- Mows rough grass under a radio-controlled carrier, lifts the stems before the cut and blows the clippings out through the side of the deck.
- It turns clockwise seen from above, at 2800 rpm.
- It is clamped from below on a clutch flange with a 38 mm spigot and two M8 threads, 66 mm apart across the axis. The spigot stands 4 mm proud of the flange.
- The cut must be at least 500 mm wide. The deck's skirt has an inner radius of 287 mm, and 40 mm are free above the flange's face outside the clutch.
- The clutch slips at 40 N m.
- Sand, stones and roots; at its lowest the cutter runs 20 mm above the ground.
- Needed: 300 a year, plus spares.

Stones and sand decide the material. Wear steel of 450 HB keeps an edge, can be laser cut and still bends if the radius is generous.

The bar is 550 x 60 x 4 mm. Its thickness equals the spigot's height, so the spigot ends flush below. The farthest corner runs at about 277 mm radius, roughly 10 mm from the skirt.

Each leading edge is ground at 25 degrees over 110 mm, with the cutting edge at the bottom. Behind each edge a 90 mm wide wing rises at 30 degrees and moves the air. Its inside bend radius is 8 mm, twice the thickness; mills ask for more at 90 degrees, so a trial must prove this gentler bend. The two ends are alike under half a turn, which keeps the cutter balanced.

The spigot hole leaves 21.7 mm of width. Half the bar and one wing pull with about 7.9 kN at full speed, which gives 7900 / (21.7 x 4) = 91 MPa, far below this steel's yield.

CAD program (build123d, mm):

```python
"""Cutter. Turns clockwise seen from above; the leading edges are bevelled, and a wing behind each lifts the grass and blows the clippings out. Z is 0 on the underside; the clutch flange's face lies at Z = 4."""

import math
from build123d import *

def polar(radius, angle, centre=(0, 0)):
    return centre[0] + radius * math.cos(math.radians(angle)), centre[1] + radius * math.sin(math.radians(angle))


SIDES = (-1, 1)  # the bar's two ends, along X
CLEAR = {3: 3.4, 4: 4.5, 5: 5.5, 6: 6.6, 8: 9, 10: 11, 12: 13.5}  # clearance holes, ISO 273
CUTTER = (550, 60, 4)
CUTTER_EDGE = (110, 25)
CUTTER_SPIGOT = 38
CUTTER_PCD = 66
WING, WING_X, WING_ANGLE, WING_BEND = 38, (180, 270), 30, 8
CUT = Mode.SUBTRACT


def folded(plane, line, gauge, radii=None):
    """The section of a folded sheet: one face follows the line, and the metal lies on its left. The inside radius is the gauge, or what radii gives for a corner."""
    points = [Vector(p) for p in line]
    lefts = [(b - a).normalized().rotate(Axis.Z, 90) for a, b in zip(points, points[1:])]
    others = [p + (m + n) * (gauge / (1 + m.dot(n))) for p, m, n in zip(points, lefts[:1] + lefts, lefts + lefts[-1:])]
    with BuildSketch(plane) as section:
        Polygon(*points, *others[::-1], align=None)
        for k in range(1, len(points) - 1):
            outside, inside = (points, others) if lefts[k - 1].cross(lefts[k]).Z > 0 else (others, points)
            radius = (radii or {}).get(line[k], gauge)
            fillet(section.vertices().sort_by_distance(outside[k])[0], radius + gauge)
            fillet(section.vertices().sort_by_distance(inside[k])[0], radius)
    return section.sketch


def holes(points, d, mode=CUT):
    with Locations(*points):
        Circle(d / 2, mode=mode)


long, wide, thick = CUTTER
with BuildPart() as cutter:
    with BuildSketch():
        Rectangle(long, wide)
        holes([(0, 0)], CUTTER_SPIGOT + 0.3)
        holes([(s * CUTTER_PCD / 2, 0) for s in SIDES], CLEAR[8])
    extrude(amount=thick)
    run = thick / math.tan(math.radians(CUTTER_EDGE[1]))
    for s in SIDES:
        with BuildSketch(Plane.YZ.offset(s * long / 2)):
            Polygon((-s * wide / 2, 0), (-s * wide / 2, thick), (s * (run - wide / 2), thick), align=None)
        extrude(amount=-s * CUTTER_EDGE[0], mode=CUT)
    root = (wide / 2 + 2 * thick, 0)
    wing = extrude(folded(Plane.YZ.offset(WING_X[0]), [(0, 0), root, polar(WING - 2 * thick, WING_ANGLE, root)], thick, {root: WING_BEND}),
                   amount=WING_X[1] - WING_X[0], mode=Mode.PRIVATE)
    with PolarLocations(0, 2):
        add(wing)

result = cutter.part
```
